A pilot pushes the video antenna into this piece at the rear of a small quadcopter and pulls it out again for transport. The stem is 3.5 to 4 mm thick, leans 27 degrees back, and its coax plug needs a 3 mm passage below. From a datum at the rear M2 screw, on the top of the frame plate, the stem's axis crosses the plate's underside, 2 mm down, 9.5 mm behind the screw. The plate itself ends 4.5 mm behind the screw. A tail post stands 22.5 mm behind, with its top 2 mm below the datum, and takes a second M2 screw. Crashes knock the antenna sideways. Yearly need is 2,000, and the maker cannot print elastomers.

The grip has to spring, and without an elastomer the shape must do it. I sinter the piece in PA12 and slit the tube 0.8 mm wide, so that its upper part works as two jaws. Each jaw has a flat near the mouth; the flats are 3.3 mm apart and grip any stem of 3.5 to 4 mm. Elsewhere the bore is 4.2 mm, so the stem touches only the flats and a shoulder at the bottom. A 3 mm hole runs on below for the coax plug.

The tube is 7.3 mm across and 13.5 mm long. A ramp in front and a 4.4 mm wide rib behind brace it against knocks. A 2.6 mm base lies on the plate, and two struts run back to an eye on the tail post, so a knock is shared by two screws 22.5 mm apart.

CAD program (CadQuery, mm):

```python
"""Antenna socket. +y points to the rear and +z up; the brief's datum, the rear M2 screw at the top of the plate, lies at (0, 25.5, 34)."""

from math import cos, radians, sin, sqrt
import cadquery as cq

POST_R = 25.5  # from the origin back to the rear M2 screw
TAIL_Y = 48
M2_HEAD_D = 3.8
PRINT_CLEAR = 2.3  # for M2 in printed pieces
GUARD_TOP = 21
STANDOFF_L = 11
PLATE_Z, PLATE_T = GUARD_TOP + STANDOFF_L, 2
PLATE_TOP = PLATE_Z + PLATE_T
NOSE_R = 2.9
SOCKET_T, SOCKET_EYE_D, SOCKET_EYE_H = 2.6, 5.6, 4.2
SOCKET_Y, SOCKET_LEAN, SOCKET_L, SOCKET_D, SOCKET_NECK_D, SOCKET_NECK_L = 35, 27, 13.5, 7.3, 6.5, 2.6
SOCKET_BORE, SOCKET_GRIP_D, SOCKET_GRIP_L, SOCKET_LEAD = 4.2, 3.3, 1.5, 0.9  # a flat in each jaw of the neck grips a video antenna's stem of 3.5 to 4
SOCKET_SEAT, SOCKET_COAX_D = 2.5, 3  # the stem stands on a shoulder, and its coax plug passes through
SOCKET_SLIT_W, SOCKET_SLIT_FROM = 0.8, 4  # nylon springs only as two jaws
SOCKET_SHOULDER, SOCKET_STRUT_W, SOCKET_RIB_W = (6, 30.3), 1.8, 4.4
SOCKET_RAMP = [(36, 27.9, 38.5, 6.4), (38.4, 30.8, 39.5, 5.8), (42.6, 36.2, 41.5, 4.6)]  # z, y from and to, width


def level(z):
    return cq.Workplane("XY", origin=(0, 0, z))


def belt(z, circles):
    """What a taut line round the circles (x, y, radius) encloses, drawn at height z; they are listed anticlockwise."""
    touches = []
    for (ax, ay, ar), (bx, by, br) in zip(circles, circles[1:] + circles[:1]):
        way = cq.Vector(bx - ax, by - ay)
        lean = (ar - br) / way.Length
        out = way.normalized() * lean + cq.Vector(way.y, -way.x).normalized() * sqrt(1 - lean**2)
        touches.append((cq.Vector(ax, ay) + out * ar, cq.Vector(bx, by) + out * br))
    start = touches[0][0]
    outline = level(z).moveTo(start.x, start.y)
    for (_, b), (c, _) in zip(touches, touches[1:] + touches[:1]):
        outline = outline.lineTo(b.x, b.y).tangentArcPoint((c.x, c.y), relative=False)
    return outline.close()


def turned(profile):
    """A solid of revolution about z from (radius, z)."""
    return cq.Workplane("XZ").polyline(profile).close().revolve(360, (0, 0, 0), (0, 1, 0)).val()


def socket_bore():
    bore, grip, coax, land = SOCKET_BORE / 2, SOCKET_GRIP_D / 2, SOCKET_COAX_D / 2, SOCKET_L - SOCKET_LEAD
    return turned([(0, -SOCKET_L), (coax, -SOCKET_L), (coax, SOCKET_SEAT), (bore, SOCKET_SEAT), (bore, land - SOCKET_GRIP_L - SOCKET_LEAD), (grip, land - SOCKET_GRIP_L), (grip, land),
                   (bore, SOCKET_L), (bore, 2 * SOCKET_L), (0, 2 * SOCKET_L)])


def make_antenna_socket():
    stem = cq.Plane(origin=(0, SOCKET_Y, PLATE_Z), xDir=(1, 0, 0), normal=(0, sin(radians(SOCKET_LEAN)), cos(radians(SOCKET_LEAN))))
    (wide, back), top = SOCKET_SHOULDER, PLATE_TOP + SOCKET_T

    # two struts that meet at the tail eye
    socket = belt(PLATE_Z, [(0, TAIL_Y, SOCKET_EYE_D / 2 - 0.1), (1 - wide, back + 1, 1), (wide - 1, back + 1, 1)]).extrude(top - PLATE_Z)
    window = belt(PLATE_Z, [(0, TAIL_Y - 4, 1.2), (1 - wide + SOCKET_STRUT_W, back + 4, 0.4), (wide - 1 - SOCKET_STRUT_W, back + 4, 0.4)])
    socket = socket.cut(window.extrude(top - PLATE_Z))
    slope = (
        cq.Workplane("YZ")
        .polyline([(back + 1, top), (TAIL_Y + 4, PLATE_TOP), (TAIL_Y + 4, top + 1), (back + 1, top + 1)])
        .close()
        .extrude(wide, both=True)
    )
    socket = socket.cut(slope)

    # base on the plate
    base = belt(PLATE_TOP, [(0, POST_R, NOSE_R), (wide - 1.1, back - 0.4, 1), (wide - 1.4, back + 2, 1), (1.4 - wide, back + 2, 1), (1.1 - wide, back - 0.4, 1)])
    socket = socket.union(base.extrude(SOCKET_T))
    socket = socket.union(level(PLATE_Z).center(0, TAIL_Y).circle(SOCKET_EYE_D / 2).extrude(SOCKET_EYE_H))

    tube = turned([(0, -3), (SOCKET_D / 2, -3), (SOCKET_D / 2, SOCKET_L - SOCKET_NECK_L), (SOCKET_NECK_D / 2, SOCKET_L - SOCKET_NECK_L + 0.6),
                   (SOCKET_NECK_D / 2 - 0.2, SOCKET_L), (0, SOCKET_L)])
    socket = socket.union(cq.Workplane(obj=tube.moved(stem.location)))

    # ramp in front of the tube
    sections = [level(z).center(0, (y0 + y1) / 2).slot2D(y1 - y0, width, 90).val() for z, y0, y1, width in SOCKET_RAMP]
    socket = socket.union(cq.Workplane(obj=cq.Solid.makeLoft(sections)))

    # rib from the tube down to the struts
    rib = (
        cq.Workplane("YZ")
        .polyline([(SOCKET_Y, PLATE_TOP), (TAIL_Y - 2.4, PLATE_TOP), (TAIL_Y - 4.6, 40.2), (SOCKET_Y + 2, 38)])
        .close()
        .extrude(SOCKET_RIB_W / 2, both=True)
    )
    socket = socket.union(rib)
    socket = socket.cut(level(PLATE_Z).rect(20, 120).extrude(-10))

    socket = socket.cut(cq.Workplane(obj=socket_bore().moved(stem.location)))
    # along the slit the bore keeps its full size, so that the stem meets only the two flats
    seat = cq.Workplane(stem).workplane(offset=SOCKET_SEAT)
    flats = seat.rect(SOCKET_GRIP_D, SOCKET_D).extrude(SOCKET_L)
    socket = socket.cut(
        cq.Workplane(stem).workplane(offset=SOCKET_SEAT).circle(SOCKET_BORE / 2).extrude(SOCKET_L).intersect(flats)
    )
    socket = socket.cut(
        cq.Workplane(stem).workplane(offset=SOCKET_SLIT_FROM).rect(SOCKET_SLIT_W, 2 * SOCKET_D).extrude(SOCKET_L)
    )

    for y, z in [(POST_R, top), (TAIL_Y, PLATE_Z + SOCKET_EYE_H)]:
        socket = socket.cut(level(z).center(0, y).circle(PRINT_CLEAR / 2).extrude(5, both=True))
        socket = socket.cut(level(z).center(0, y).circle(M2_HEAD_D / 2 + 0.3).extrude(10))
    return socket


result = make_antenna_socket()
```
